- Outer wall and inlet flange of a small high-vacuum pump; 1,500 a year. Heights run from the inlet face.
- Inlet: DN 63 ISO-K, 95 mm outside, 12 thick, claw groove 80 to 90 and 2 deep. A centring ring fills a 70 mm bore to 4.5.
- Behind that ring sits a removable screen, 69.6 across and 0.6 thick, under a 1.6 mm wire ring of 71.6 outside.
- A 69 mm rotor turns from 18 onward.
- A stack of 77.95 mm rings ends at 28 with a 75.7 mm disc, which the housing must press on.
- The base's face is at 74. Its 77.95 mm spigot, 8 long, carries a radial O-ring.
- Six M4 screws on an 88 mm circle, at 0, 90, 135, 180, 270 and 315°, reach in to 64 and pull 19 kN together.
- One bar outside; 750 Nm if the rotor jams. At most 0.6 kg.

The mass limit settles the metal: about 160 cm³ weighs 0.44 kg in 6061 and 1.3 kg in stainless. It is turned, and the holes are drilled and tapped. The claw groove is turned too, with a hooked grooving tool that comes in beside the neck, because the barrel stands in the way of a milling cutter.

The 78 mm bore and its shoulder at 28 are cut in one chucking, since they centre and press the stack. The barrel ends at 73.5, 0.5 short of the base, so the screws load the stack and not the joint. A 1 mm chamfer leads the O-ring in.

The barrel wall is 8.5 mm, which leaves 1.5 mm outside the M4 threads. The screws engage 9.5 mm of thread. Their 19 kN puts 8 MPa on the barrel's section. Between flange and barrel the neck narrows to 80 mm for 13 mm of height, to give the claws room.

The screen lies on a 67 mm ledge at 7.3. The wire ring's groove runs from 5 to 6.7, clear of the centring ring.

The model, in OpenSCAD:

```openscad
// Housing.

$fn = 192;

BODY_D = 95;
EDGE = 0.3;
LEAD_IN = 0.5;
HOUSING_H = 73.5;
BARREL_START = 29;
INLET_T = 12;
INLET_BORE = 70;
CLAW_D = 90;
CLAW_DEEP = 2;
CLAW_R = 1.5;
NECK_D = 80;
NECK_END = 25;
SNAP_GROOVE = [71.6, 5, 6.7];    // diameter, from z, to z
SCREEN_LEDGE = [67, 7.3, 9.3];
STACK_Z = 28;
STACK_D = 78;
TIE_CIRCLE = 88;
TIE_ANGLES = [0, 90, 135, 180, 270, 315];
TIE_TAP = [4, 11, 13];           // thread, deep, drilled
PITCH = 0.7;
eps = 0.01;

function arc(centre, r, from, to, steps = 16) =
    [for (i = [0:steps]) let (a = from + (to - from) * i / steps)
        centre + r * [cos(a), sin(a)]];

// A blind tapped hole down from z = 0.
module tapped(thread, deep, drilled) {
    translate([0, 0, -deep])
        cylinder(d = thread, h = deep + eps);
    translate([0, 0, -drilled])
        cylinder(d = thread - PITCH, h = drilled + eps);
}

// Half section of the turned body, as (radius, z) points.
module section() {
    claw_z = INLET_T - CLAW_DEEP + CLAW_R;
    polygon(concat(
        // inlet flange
        [
            [INLET_BORE / 2 + EDGE, 0],
            [BODY_D / 2 - 2 * LEAD_IN, 0],
            [BODY_D / 2, 2 * LEAD_IN],
            [BODY_D / 2, INLET_T - EDGE],
            [BODY_D / 2 - EDGE, INLET_T],
            [CLAW_D / 2, INLET_T]
        ],
        // claw groove
        arc([CLAW_D / 2 - CLAW_R, claw_z], CLAW_R, 0, -90),
        arc([NECK_D / 2 + CLAW_R, claw_z], CLAW_R, -90, -180),
        // neck and barrel
        [
            [NECK_D / 2, NECK_END],
            [BODY_D / 2, BARREL_START],
            [BODY_D / 2, HOUSING_H - EDGE],
            [BODY_D / 2 - EDGE, HOUSING_H]
        ],
        // stack bore
        [
            [STACK_D / 2 + 2 * LEAD_IN, HOUSING_H],
            [STACK_D / 2, HOUSING_H - 2 * LEAD_IN],
            [STACK_D / 2, STACK_Z],
            [INLET_BORE / 2, STACK_Z]
        ],
        // screen ledge
        [
            [INLET_BORE / 2, SCREEN_LEDGE[2]],
            [SCREEN_LEDGE[0] / 2, SCREEN_LEDGE[2]],
            [SCREEN_LEDGE[0] / 2, SCREEN_LEDGE[1]],
            [INLET_BORE / 2, SCREEN_LEDGE[1]]
        ],
        // snap groove and inlet mouth
        [
            [INLET_BORE / 2, SNAP_GROOVE[2]],
            [SNAP_GROOVE[0] / 2, SNAP_GROOVE[2]],
            [SNAP_GROOVE[0] / 2, SNAP_GROOVE[1]],
            [INLET_BORE / 2, SNAP_GROOVE[1]],
            [INLET_BORE / 2, EDGE]
        ]
    ));
}

module housing() {
    difference() {
        rotate_extrude() section();
        for (a = TIE_ANGLES)
            rotate([0, 0, a])
                translate([TIE_CIRCLE / 2, 0, HOUSING_H])
                    tapped(TIE_TAP[0], TIE_TAP[1], TIE_TAP[2]);
    }
}

housing();
```
